Inside the dirty-water tank of a cleaning robot, a suction hose must end in a firm spout that carries a push-on debris basket. The spout lies on the flat polyethylene roof of a dry bay, 8 mm thick. Taking the wet face of the bay's front wall as datum, the hose arrives 125 mm behind it, with a cuff of 34.6 mm that is pushed in 25 mm. The roof rounds down into that wall with a radius of 38 mm. The basket is 62 mm across, 100 mm long, slips 13 mm over a 40 mm outside diameter, and has to hang ahead of the roof's flat part. A user pulls it off forward by hand. No hole through the roof may leak. One per robot, 120 yearly.

Standard polyethylene pipe of 40 x 3 mm fits both neighbours: its 34 mm bore grips the cuff, and its outside takes the basket's collar. It also welds to the tank, so it is simply sawn from stock and drilled.

At 130 mm it carries the basket's fat body out over the rounded edge. A basket 62 mm across hangs 11 mm lower than the pipe. Its back edge, 8 mm behind the wall's wet face, clears the rounding by only some 2 mm, and would strike it if the pipe were 4 mm shorter.

Two 12 mm holes on the underside, 33 and 78 mm from the hose end, take polyethylene pegs that are spun in and then welded into the roof from below. That holds the pipe against the pull on the basket and closes the roof again. The first hole begins at 27 mm, just past the end of the cuff, and the second ends well short of the basket's collar.

The model, in CadQuery:

```python
"""Basket pipe. Lies on the bay's roof. The origin is on its axis at the hose end, 125 behind the wet face of the bay's front wall; z runs forward, and y points down to the roof."""

import cadquery as cq

STANDPIPE_D = 40
STANDPIPE_WALL = 3
BASKET_PIPE_L = 130
PIPE_PEG, PIPE_PEG_AT = (12, 13), (33, 78)

pipe = (
    cq.Workplane("XY")
    .circle(STANDPIPE_D / 2)
    .circle(STANDPIPE_D / 2 - STANDPIPE_WALL)
    .extrude(BASKET_PIPE_L)
)

pegs = (
    cq.Workplane("XZ", origin=(0, STANDPIPE_D / 2 + 1, 0))
    .pushPoints([(0, z) for z in PIPE_PEG_AT])
    .circle(PIPE_PEG[0] / 2)
    .extrude(2 * STANDPIPE_WALL + 1)
)

result = pipe.cut(pegs)
```
